Stub axle for a pool robot's wheel. Zero is the wheel's middle plane; outward is positive.

- Side plate: a plastic hub from −38 to −24 with a hole 10.05 mm across and two flats 8.1 apart.
- Against the hub lies a thrust washer, 10.5 bore, 2 thick, from −24 to −22.
- Wheel: two plastic bushes of 12 mm free bore, which close by up to 0.1 when pressed in. Their flanges end at −21.7 and +7. The wheel turns at about 25 rpm and must come off from outside.
- Room outward to +13, under a cap.

If the full machine is set down on one wheel, 140 N acts at zero, at right angles to the axle. The axle itself must not turn. It is wet with chlorinated or salt water for its whole life, with fine sand. Four a machine makes 120,000 a year.

Salt water and sand rule out plated steel, since grit would soon wear through the plating. I turn the axle from 316 stainless bar.

The journal is 11.85 mm, 0.15 under the free bore, so it still runs when the bushes have closed by 0.1. Its length of 29.3 mm leaves 0.3 mm at each flange. A 10 mm spigot with two milled flats, 8 apart, goes into the hub and stops the axle from turning. The shoulder at −22 clamps the thrust washer. The spigot ends 0.5 mm short of the hub's inner face, so a screw and washer there pull everything tight.

Both ends are tapped M5, 13 mm deep: one for that screw, one for the screw that holds the wheel.

The weakest section is at −24, where flats and drilled hole meet. 140 N × 24 mm = 3,360 N mm, over 79 mm³, is 43 MPa, about a fifth of the steel's yield.

The model, in FreeCAD:

```python
"""Axle."""

import FreeCAD as App
import Part
from FreeCAD import Vector

FAR = 320  # cutters run out to here
HUB = (-20.7, 6)
AXLE_D = 12
PLAY = 0.3
BUSH_PLAY = 0.15  # of a journal in its bush, which closes as it is pressed into a moulded seat
AXLE_JOURNAL = AXLE_D - BUSH_PLAY
AXLE_FLAT = 4
WASHER = 2
SPIGOT = 14
SPIGOT_D = 10
AXLE_SCREW = 5
AXLE_TAP = 13
AXLE_SEAT = -24  # the side plate's hub ends here, from the wheel's middle
AXLE_FROM, AXLE_SHOULDER, AXLE_TO = AXLE_SEAT - SPIGOT + 0.5, AXLE_SEAT + WASHER, HUB[1] + 1 + PLAY


def block(x0, x1, y0, y1, z0, z1):
    return Part.makeBox(abs(x1 - x0), abs(y1 - y0), abs(z1 - z0), Vector(min(x0, x1), min(y0, y1), min(z0, z1)))


def turned(points):
    """A section of (radius, z) corners, spun about z."""
    corners = [Vector(x, 0, z) for x, z in points]
    face = Part.Face(Part.makePolygon(corners + corners[:1]))
    return face.revolve(Vector(0, 0, 0), Vector(0, 0, 1), 360)


def pair(shape):
    return [shape, shape.mirror(Vector(0, 0, 0), Vector(1, 0, 0))]


r, spigot = AXLE_JOURNAL / 2, SPIGOT_D / 2
axle = turned([(0, AXLE_FROM), (spigot - 0.4, AXLE_FROM), (spigot, AXLE_FROM + 0.4), (spigot, AXLE_SHOULDER), (r, AXLE_SHOULDER), (r, AXLE_TO - 0.5), (r - 0.5, AXLE_TO), (0, AXLE_TO)])
axle = axle.cut(pair(block(AXLE_FLAT, 9, -9, 9, -FAR, AXLE_SEAT + 0.5)))  # these key it in the side plate
for end, way in ((AXLE_FROM, 1), (AXLE_TO, -1)):
    axle = axle.cut(turned([(0, end), (AXLE_SCREW / 2, end), (AXLE_SCREW / 2, end + way * AXLE_TAP), (2.1, end + way * AXLE_TAP), (2.1, end + way * (AXLE_TAP + 2.5)), (0, end + way * (AXLE_TAP + 3.3))]))

result = axle
Part.show(result)
```
